A cryocooler's drive rod passes from the cylinder into the crank room, and this part keeps the helium from leaking along it. The rod is hardened and ground to 9.94 mm and moves 20 mm up and down, 72 times a minute, in dry helium without oil. It sits in a pocket 16 mm across and 2.7 mm deep, shut by a plate with an 11 mm hole; the rod's bush forms most of the pocket floor, and its bore opens to 11 mm at the mouth. An FKM O-ring of 13 mm inside diameter and 2 mm cord is already in the pocket when the part is pushed in. The cylinder side reaches 22 bar against 7 bar in the crank room. It should last 10,000 hours, and 400 pumps a year need one each.

Rubber would wear on a dry rod, so a filled PTFE sleeve does the sliding and the O-ring only presses. The bore is 9.9 mm, 0.04 mm under the rod, so it touches all round from the start. The outside is 13 mm, which leaves the O-ring 1.5 mm of its 2 mm cord, a squeeze of 25%.

That gives a wall of 1.55 mm, but the tapered end goes in first and meets the bush. There the taper leaves 1.19 mm, and the rounded edge a flat face of about 0.98 mm. That is 1.8 times the gap of about 0.54 mm at the bush's mouth, which it must bridge under 15 bar, so about 0.4 mm of the face rests on the bush. The height is 2.5 mm, so the closing plate leaves 0.2 mm of play and never clamps it.

One end tapers at 20° over 1 mm, with edges rounded to 0.3 mm, because the sleeve enters a ring that is already in place and a sharp edge would cut it. It is turned from rod, with bore, O-ring seat and taper all on one lathe.

CAD program (FreeCAD, mm):

```python
"""Rod seal. A PTFE sleeve that an O-ring presses on the rod."""

import math

import FreeCAD as App
import Part
from FreeCAD import Vector

GLAND_H = 1.5
GLAND_W = 2.7
RAMP_A = 20
RAMP_R = 0.3
ROD_RAMP = 1
ROD_SEAL_D, ROD_SEAL_H, ROD_SEAL_BORE = 16, GLAND_W, 9.9
SEAL_PLAY = 0.2
sliding = ROD_SEAL_BORE
backed = ROD_SEAL_D - 2 * GLAND_H
height = ROD_SEAL_H - SEAL_PLAY
ramp = ROD_RAMP

a, b = sliding / 2, backed / 2
tip = b - ramp * math.tan(math.radians(RAMP_A))

p = Part.makeCylinder(b, height - ramp)
p = p.fuse(Part.makeCone(b, tip, ramp, Vector(0, 0, height - ramp))).removeSplitter()

# Round both ends of the ramp
ramp_edges = [e for e in p.Edges
              if isinstance(e.Curve, Part.Circle) and e.Curve.Center.z > ramp / 2]
p = p.makeFillet(RAMP_R, ramp_edges)

p = p.cut(Part.makeCylinder(a, height))

result = p
Part.show(result)
```
